The force and depth signals of a laboratory tester are amplified next to the sensors, on the machine's iron base. Design the housing for that board, without its rear cover. We build one a year.

The datum is the middle of the housing's front lower edge. The board is 62 x 44 mm and stands upright, its middle 33.5 mm up. It hangs on the cover, whose inner face is 31 mm behind the front, and comes out backwards with it. Four round sockets on the board, 9 mm across, end flush with the front face. They stand 30 mm up, 6.5 and 19.5 mm either side of the middle.

Two M4 screws come up through the base, 20 mm either side and 17 mm behind the front, and stand 7 mm above it. The cover is held by M3 screws. Hands push and pull the plugs; flakes of coating must stay out.

The board leaves towards the back, so the housing is a block of 76 x 31 x 63 mm with one deep pocket from behind. For a single piece, milling it from solid aluminium needs no tooling, and the cover's joint is the only seam besides the socket holes.

Front, sides and top are 3 mm thick. The floor is 7 mm, which is the length that the M4 screws stand above the base, so they use all of its thread without reaching the board's room.

The pocket's corners have a radius of 12 mm. That leaves metal for the cover's four M3 threads, with 2 mm of wall at the upper ones, and still clears the board's corners by 1 mm. It also lets a stout cutter reach 28 mm deep.

Four 9.5 mm holes in the front give the sockets 0.25 mm all round, enough to slip in as the board is pushed home. But coating flakes are thinner than this gap and would get in through it. So a strip of soft rubber, 52 x 14 x 1 mm, is glued inside the front, with four 8.5 mm holes that close round the sockets. It goes in on the sockets, which centre it while the glue sets. The outside is painted.

CAD program (build123d, mm):

```python
"""Amplifier box."""

from build123d import *

DOWN = (0, 0, -1)
RIGHT = (1, 0, 0)
FRONT = (0, -1, 0)
BACK = (0, 1, 0)


def grid(xs, ys, zs):
    """All points with these coordinates; each is a number or several."""
    xs, ys, zs = (v if isinstance(v, (tuple, list)) else (v,) for v in (xs, ys, zs))
    return [(x, y, z) for x in xs for y in ys for z in zs]


def pair(half, middle=0):
    return middle - half, middle + half


def row(count, pitch, middle=0):
    return [middle + (k - (count - 1) / 2) * pitch for k in range(count)]


PITCH = {2: 0.4, 3: 0.5, 4: 0.7, 5: 0.8, 6: 1, 8: 1.25}
BOX_W = 76
BOX_D = 31
BOX_H = 63
BOX_WALL = 3
BOX_FLOOR = 7
BOX_R = 12
BOX_SCREWS = (pair(20), 17)
LID_SCREWS = pair(BOX_W / 2 - 4), pair(BOX_H / 2 - 4)
INPUT_X = row(4, 13)
INPUT_Z = 30
INPUT_HOLE = 9.5
BELOW = (Align.CENTER, Align.CENTER, Align.MAX)


def facing(points, way):
    """A place at each point, with its z axis along way."""
    return [Plane(point, x_dir=BACK if way[0] else RIGHT, z_dir=way).location for point in points]


def block(xs, ys, zs, mode=Mode.ADD):
    with Locations((sum(xs) / 2, sum(ys) / 2, sum(zs) / 2)):
        Box(abs(xs[1] - xs[0]), abs(ys[1] - ys[0]), abs(zs[1] - zs[0]), mode=mode)


def holes(points, way, d, depth):
    """Holes into the face that looks along way."""
    with Locations(*facing(points, way)):
        Cylinder(d / 2, depth, align=BELOW, mode=Mode.SUBTRACT)


def tapped(points, way, m, depth):
    """Blind threads; the core hole runs three pitches deeper."""
    holes(points, way, m, depth)
    holes(points, way, m - PITCH[m], depth + 3 * PITCH[m])


def rounded(xs, ys, radius, plane=Plane.XY):
    with BuildSketch(plane) as sketch:
        with Locations((sum(xs) / 2, sum(ys) / 2)):
            RectangleRounded(xs[1] - xs[0], ys[1] - ys[0], radius)
    return sketch.sketch


with BuildPart() as box:
    block(pair(BOX_W / 2), (0, BOX_D), (0, BOX_H))
    room = rounded(pair(BOX_W / 2 - BOX_WALL), (BOX_FLOOR, BOX_H - BOX_WALL), BOX_R, Plane.XZ.offset(-BOX_D))
    extrude(room, BOX_D - BOX_WALL, mode=Mode.SUBTRACT)
    holes(grid(INPUT_X, 0, INPUT_Z), FRONT, INPUT_HOLE, BOX_WALL)  # a rubber strip glued inside seals them round the sockets
    tapped([(x, BOX_D, BOX_H / 2 + z) for x, z, _ in grid(*LID_SCREWS, 0)], BACK, 3, 7)
    holes(grid(*BOX_SCREWS, 0), DOWN, 4, BOX_FLOOR)  # M4

result = box.part
```
